This flat member carries a small camera quadcopter. Datum: middle of the rotors, x forward, y left, mm.

- Motors below at (±27.3, ±32.6): three M1.4 screws on a 6.6 circle, one pointing outward at 51° to the x axis. The shaft rises 1.7 into the plate, with a 2.9 clip on it.
- Flight board below: M2 screws 18 from (-3.3, 0) along x and y. Its USB socket, 7.5 x 2.6, comes up at (-3.3, -14).
- Guard: M2 screws at (0, ±27.8) and (-28, 0). An antenna holder keys on a tail 6.2 wide that ends at x = -31.2.
- Battery cage on top: M2 screws at (-5.8, ±3), no access below.
- Camera dampers: 3 mm necks at (20.1, ±13) and (47.1, ±17). The camera mount hangs between them, 28 wide from x = 24 to 43 and 25 wide ahead of that.
- Battery lead, 5 x 2.6, passes down near (-12, -24.5).

Any motor or front damper may take 60 N downward. Keep it light. We need 4,000 a year, used indoors.

Everything bolts to one plane, so a flat plate does the job: 2 mm aluminium 7075-T6, laser-cut, then drilled, tapped, chamfered 0.3 mm and anodised.

The 60 N knock sets the thickness. A rear arm is 5.7 mm wide at its root, 20 mm from the motor: 60 x 20 / (5.7 x 2² / 6) = 316 MPa, against a yield near 500. At 1.5 mm it would pass 560.

The front is a fork, open for the camera mount. The strip along the fork is only 3.25 mm wide and would yield alone, so a second strip ties each front ear to the motor pad. A drop test must prove the sharing.

Windows between the strips save mass, and the rear right one passes the battery lead. A 4 mm hole at each motor clears shaft and clip. The cage's screws get threads in the plate itself, five turns of M2, since no nut can be reached. The USB slot is 9 x 3.8 mm.

The part in FreeCAD (millimetres):

```python
"""Main plate."""

import math
import FreeCAD as App
import Part
from FreeCAD import Vector

SIDES = (-1, 1)
MOTOR_X, MOTOR_Y = 27.3, 32.6
PLATE_T = 2
STACK_X = -3.3
STACK_PITCH = 25.5  # the standard 25.5 x 25.5 M2 pattern of boards and transmitters
STACK_R = STACK_PITCH / math.sqrt(2)
TOWER_Y, TAIL_X = 27.8, -28
REAR_DAMPER, FRONT_DAMPER = (20.1, 13), (47.1, 17)
M2 = 2
M2_CLEAR = 2.2
MOTOR_PCD, MOTOR_CLOCK = 6.6, 51  # the standard 3 x M1.4 on 6.6 pattern of 11xx motors
MOTOR_SCREW_CLEAR = 1.55
MOTOR_HOLE = 4
PLATE_EDGE = [(18.4, 0, 3), (22.6, 6.5, 4), (23.6, 11, 2), (23.6, 15, 1.5), (43.6, 17.1, 1), (43.9, 13.5, 3), (50.6, 13.6, 3.2),
              (50.5, 20.6, 3.2), (45.6, 20.3, 2.5), (31.7, 31.3, 2), (32, 35.9, 2), (29.6, 37.9, 2), (25.6, 37.2, 2), (22, 33.5, 2),
              (3.4, 30.3, 2), (1.7, 31.2, 2), (-1.7, 31.2, 2), (-3.4, 30.3, 2), (-22, 33.5, 2), (-25.6, 37.2, 2), (-29.6, 37.9, 2),
              (-32, 35.9, 2), (-31, 28.6, 2), (-27.3, 26.5, 2), (-19, 15.3, 1.5), (-25.7, 3.1, 1.5), (-31.2, 3.1, 3)]
PLATE_WINDOWS = [
    [(17.6, 17.6, 1), (39.4, 20, 1), (28.9, 27.8, 1), (26.3, 27.3, 1.5)],
    [(23.4, 30.2, 1), (3.7, 26.9, 1), (1.4, 19.6, 1), (9.6, 13.2, 1.2)],
    [(-23.4, 30.2, 1), (-12.6, 16.4, 1.2), (-6.4, 20.4, 1), (-3.6, 26.9, 1)],
    [(-22.8, 3.3, 0.9), (-16.7, 3.5, 1), (-16.1, 8.2, 1), (-18.2, 11.6, 0.9)],
    [(10.1, 3.5, 1), (13.2, 3.2, 1), (16.6, 6.6, 1), (15.4, 9.6, 1), (9.9, 7.6, 1)]]
USB_Y, USB_SLOT, PLATE_CHAMFER = -14, (9, 3.8), 0.3
CAGE_SCREW = (-5.8, 3)
DAMPER_NECK = 3
MOTORS = {"front right": (1, -1), "rear right": (-1, -1), "rear left": (-1, 1), "front left": (1, 1)}
MOTOR_XY = [(sx * MOTOR_X, sy * MOTOR_Y) for sx, sy in MOTORS.values()]
MOTOR_TURN = [sy * (MOTOR_CLOCK if sx > 0 else 180 - MOTOR_CLOCK) for sx, sy in MOTORS.values()]
DAMPER_XY = [(x, side * y) for x, y in (REAR_DAMPER, FRONT_DAMPER) for side in SIDES]
DIAMOND = [(STACK_R, 0), (0, -STACK_R), (-STACK_R, 0), (0, STACK_R)]
STACK_XY = [(STACK_X + x, y) for x, y in DIAMOND]
TOWER_XY = [(0, side * TOWER_Y) for side in SIDES]
CAGE_SCREW_XY = [(CAGE_SCREW[0], side * CAGE_SCREW[1]) for side in SIDES]


def polar(radius, angle):
    return radius * math.cos(math.radians(angle)), radius * math.sin(math.radians(angle))


MOTOR_SCREW_XY = [(x + dx, y + dy) for (x, y), turn in zip(MOTOR_XY, MOTOR_TURN) for dx, dy in (polar(MOTOR_PCD / 2, turn + 120 * k) for k in range(3))]


def flipped(corners):
    """The same corners on the other side of the centre line."""
    return [(x, -y, r) for x, y, r in reversed(corners)]


def both_halves(corners):
    return [*corners, *(c for c in flipped(corners) if c[1])]


def anticlockwise(corners):
    return sum(a[0] * b[1] - b[0] * a[1] for a, b in zip(corners, corners[1:] + corners[:1])) > 0


def corner_arcs(corners):
    """Start, middle and end of the arc at each (x, y, radius) corner; a radius shrinks where the sides are too short for it."""
    points = [Vector(x, y, 0) for x, y, _ in corners]
    count = len(points)
    ways = [((points[k - 1] - p).normalize(), (points[(k + 1) % count] - p).normalize()) for k, p in enumerate(points)]
    halves = [a.getAngle(b) / 2 for a, b in ways]
    needs = [c[2] / math.tan(half) for c, half in zip(corners, halves)]
    fits = [min(1, 0.97 * (points[(k + 1) % count] - p).Length / max(needs[k] + needs[(k + 1) % count], 1e-9)) for k, p in enumerate(points)]
    arcs = []
    for k, (p, (a, b), half) in enumerate(zip(points, ways, halves)):
        leg = needs[k] * min(fits[k - 1], fits[k])
        rise = leg * math.tan(half) * (1 / math.sin(half) - 1)
        arcs.append((p + a * leg, p + (a + b).normalize() * rise if leg else p, p + b * leg))
    return arcs


def rounded_face(corners):
    """The face inside (x, y, radius) corners."""
    arcs, edges = corner_arcs(corners if anticlockwise(corners) else corners[::-1]), []
    for (start, middle, end), following in zip(arcs, arcs[1:] + arcs[:1]):
        if (end - start).Length > 1e-6:
            edges.append(Part.Arc(start, middle, end).toShape())
        edges.append(Part.LineSegment(end, following[0]).toShape())
    return Part.Face(Part.Wire(edges))


PLATE_OUTLINE = both_halves(PLATE_EDGE)
USB_WINDOW = [(STACK_X + sx * USB_SLOT[0] / 2, USB_Y + sy * USB_SLOT[1] / 2, 1) for sx, sy in ((1, 1), (-1, 1), (-1, -1), (1, -1))]
PLATE_CUTOUTS = [*PLATE_WINDOWS, *map(flipped, PLATE_WINDOWS), USB_WINDOW]
PLATE_HOLES = {MOTOR_SCREW_CLEAR: MOTOR_SCREW_XY, M2: CAGE_SCREW_XY, M2_CLEAR: [*STACK_XY, *TOWER_XY, (TAIL_X, 0)], DAMPER_NECK: DAMPER_XY, MOTOR_HOLE: MOTOR_XY}

up = Vector(0, 0, PLATE_T)
plate = rounded_face(PLATE_OUTLINE).extrude(up)
plate = plate.cut([rounded_face(window).extrude(up) for window in PLATE_CUTOUTS])
rims = [e for e in plate.Edges if abs(e.CenterOfMass.z - PLATE_T / 2) > PLATE_T / 4]
plate = plate.makeChamfer(PLATE_CHAMFER, rims)
holes = [Part.makeCylinder(diameter / 2, PLATE_T + 2, Vector(x, y, -1)) for diameter, places in PLATE_HOLES.items() for x, y in places]
plate = plate.cut(holes)

result = plate
Part.show(result)
```
